We need the toothed wheel that a pawl catches when the crank of a hand winch is let go. It sits loose on a plain 16 mm shaft, between two friction linings 50 mm across with 16.3 mm bores. The linings grip its faces with 4.6 kN, and through them it must hold 33 N m one way. The other way the pawl rides over it.

From the shaft's axis, the pawl's pivot lies 31.5 mm out along the line of the tooth face that it catches, and 28 mm square to that line. The pawl is 4 mm thick, and level with the wheel while the linings are new. As they wear, the wheel moves up to about 2 mm along the shaft, and the pawl stays. The pawl's nose reaches in to radius 26.3, before a 0.5 mm radius on its corner.

The wheel may turn back 20 degrees at most before it is caught. A cover wall stands 32.5 mm from the axis. Dry, outdoors, 20,000 a year.

Twenty teeth catch every 18 degrees, inside the 20 allowed. The tips are at radius 30, which clears the cover by 2.5 mm. The roots are at 26, just outside the linings, so the linings bear on full faces.

The catching faces are radial. The pawl's push then runs at about radius 28, inside its pivot at 31.5, so the load turns the pawl inward and can't throw it out. The lever is only 3.5 mm in 28, or 0.125, and dry steel's friction is 0.15 or more, so the pawl's spring has to seat it. The backs slope gently to lift it on the way round.

The force is 33 N m / 28 mm = 1.2 kN. A blanked edge is smooth for only part of its thickness. Between the roundings of nose and tip, 2.2 mm of the tooth's depth bears. If a third of the 4 mm bears, the pressure is about 400 MPa. With worn linings only 2 mm of the thickness meets the pawl, and a third of that takes about 800 MPa. So the wheel is C45, hardened to about 45 HRC, which yields at about 1200 MPa. All corners have 0.4 mm radii, for the die and against cracks in hardening.

The 16.3 mm bore lets it turn freely on the shaft when the linings let go. Zinc plating and baking finish it.

The model, in FreeCAD:

```python
"""Ratchet wheel."""

import FreeCAD as App
import Part
from FreeCAD import Vector
from math import cos, radians, sin


def polar(radius, angle):
    return Vector(radius * cos(radians(angle)), radius * sin(radians(angle)), 0)


LOOSE_BORE = 16.3
RATCHET_TEETH, RATCHET_TIP, RATCHET_ROOT, RATCHET_T = 20, 30, 26, 4

teeth = [polar(r, 360 * k / RATCHET_TEETH) for k in range(RATCHET_TEETH) for r in (RATCHET_TIP, RATCHET_ROOT)]

wheel = Part.Face(Part.makePolygon(teeth + [teeth[0]])).extrude(Vector(0, 0, RATCHET_T))
upright = [e for e in wheel.Edges if e.BoundBox.ZLength > RATCHET_T / 2]
wheel = wheel.makeFillet(0.4, upright)

result = wheel.cut(Part.makeCylinder(LOOSE_BORE / 2, RATCHET_T))
Part.show(result)
```
